- Holds a belt's idler pulley and slides along the bed to set the tension, then is locked.
- Datum: idler axis in mid-setting, belt's middle plane; x towards the drive (mm).
- Adjustment: 3 each way.
- Bed: flat seats at z −5 outside y ±29.5, between them a channel down to z −20. M5 lock threads at x −4, y ±47.
- End plate's face at x −30; two M4 screws come through it at y ±35.5, z 0, to draw the fork.
- Pulley 36 across its flanges and 30 wide over them; bearings and spacers reach y ±16.8.
- Axle: 10 across, 57 long, with flats 3 below its axis from y ±16 outwards, and M4 threads in them at y ±23.
- Guide rails begin at x 18.
- Pull: about 800 N towards the drive.
- 300 pieces a year.

The draw screws' threads carry up to 400 N each and are turned whenever the belt is set, so the fork is C45 steel, milled from flat bar and blackened.

It rests on the bed's seats as a plate 108 mm wide and 10 mm thick. A middle part 58 mm wide hangs 7 mm into the channel, with 0.5 mm on each side. That still lets the fork skew by up to 1.5°, so the draw screws set it square: its gap to the end plate is made equal at both sides before the lock screws are tightened. The throat is 34 mm wide. Its back lies 2.5 mm behind the flanges, and its corners, rounded to 4.5 mm, clear their rims by 1.3 mm.

The axle drops from above into a seat 10.1 mm wide, whose floor meets the axle's flats. The seat's sides take the belt's pull, so the two M4 screws from below only hold the axle down and stop it turning.

Slots with 6 mm of run over the lock threads give the 3 mm each way. The back stands 3 mm off the end plate in mid-setting. The draw screws pull against the belt, so the fork does not rely on friction alone.

The model, in CadQuery:

```python
"""Tension fork. x and y are as in the brief; z counts from the plane that the bed is mounted on, so the idler's axis lies at z 33."""

import math
import cadquery as cq

SIDES = (-1, 1)
PITCH = {2: 0.4, 3: 0.5, 4: 0.7, 5: 0.8}  # ISO metric coarse threads
TAP_DRILL = {3: 2.5, 4: 3.3, 5: 4.2}
CLEAR = {3: 3.4, 4: 4.5, 5: 5.5}
RUN_OUT = 2  # pitches drilled past a blind thread
DRILL_POINT = 140
END_H, END_Z0 = 65, 0.5  # the end pieces stand clear of the mounting plane
SHAFT_Z = END_Z0 + END_H / 2
IDLER_X = 40
PLATE_T = 10
SEAT_Z = 28
CHANNEL_Y = 29.5
DRAW_Y, DRAW_DEEP, DRAW_TRAVEL = 35.5, 12, 3  # two M4 draw the fork towards the end plate
FORK_BACK, FORK_FRONT, FORK_Y = PLATE_T + DRAW_TRAVEL - IDLER_X, 12, 54  # from the idler's axis
FORK_Z0, FORK_Z1, FORK_KEEL_Y = 21, 38, CHANNEL_Y - 0.5
FORK_THROAT, FORK_GAP_Y, FORK_R = -20.5, 17, 4.5
LOCK_X = -4
LOCK_Y = 47
IDLER_BEARING = (10, 22, 6, 13.8)  # 6900: bore, outside, width, inner ring
AXLE_HALF = 28.5
AXLE_FLAT = 3
AXLE_SCREW_Y = 23
AXLE_SEAT_W = IDLER_BEARING[0] + 0.1


def point_of(d):
    return d / 2 / math.tan(math.radians(DRILL_POINT / 2))


def drill_depth(size, deep):
    return deep + RUN_OUT * PITCH[size]


def tapped_hole(size, deep):
    """A blind tapped hole that runs from the origin along +x."""
    core, floor = TAP_DRILL[size], drill_depth(size, deep)
    return (
        cq.Workplane("XY")
        .polyline([(0, 0), (0, size / 2), (deep, size / 2), (deep, core / 2), (floor, core / 2), (floor + point_of(core), 0)])
        .close()
        .revolve(360, (0, 0, 0), (1, 0, 0))
    )


length = FORK_FRONT - FORK_BACK
height = FORK_Z1 - FORK_Z0

arms = cq.Workplane("XY", origin=(FORK_BACK, 0, SEAT_Z)).box(
    length, 2 * FORK_Y, FORK_Z1 - SEAT_Z, centered=(False, True, False)
)
keel = cq.Workplane("XY", origin=(FORK_BACK, 0, FORK_Z0)).box(
    length, 2 * FORK_KEEL_Y, SEAT_Z - FORK_Z0, centered=(False, True, False)
)
throat = (
    cq.Workplane("XY", origin=(FORK_THROAT, 0, FORK_Z0))
    .box(FORK_FRONT + FORK_R - FORK_THROAT, 2 * FORK_GAP_Y, height, centered=(False, True, False))
    .edges("|Z")
    .fillet(FORK_R)
)
lock_slots = (
    cq.Workplane("XY", origin=(0, 0, FORK_Z0))
    .pushPoints([(LOCK_X, s * LOCK_Y) for s in SIDES])
    .slot2D(2 * DRAW_TRAVEL + CLEAR[5], CLEAR[5])
    .extrude(height)
)
axle_seat = (
    cq.Workplane("XY", origin=(0, 0, SHAFT_Z - AXLE_FLAT))
    .slot2D(2 * AXLE_HALF + AXLE_SEAT_W, AXLE_SEAT_W, 90)
    .extrude(height)
)
axle_screws = (
    cq.Workplane("XY", origin=(0, 0, FORK_Z0))
    .pushPoints([(0, s * AXLE_SCREW_Y) for s in SIDES])
    .circle(CLEAR[4] / 2)
    .extrude(height)
)

fork = arms.union(keel).cut(throat).cut(lock_slots).cut(axle_seat).cut(axle_screws)
for s in SIDES:
    fork = fork.cut(tapped_hole(4, DRAW_DEEP).translate((FORK_BACK, s * DRAW_Y, SHAFT_Z)))

result = fork
```
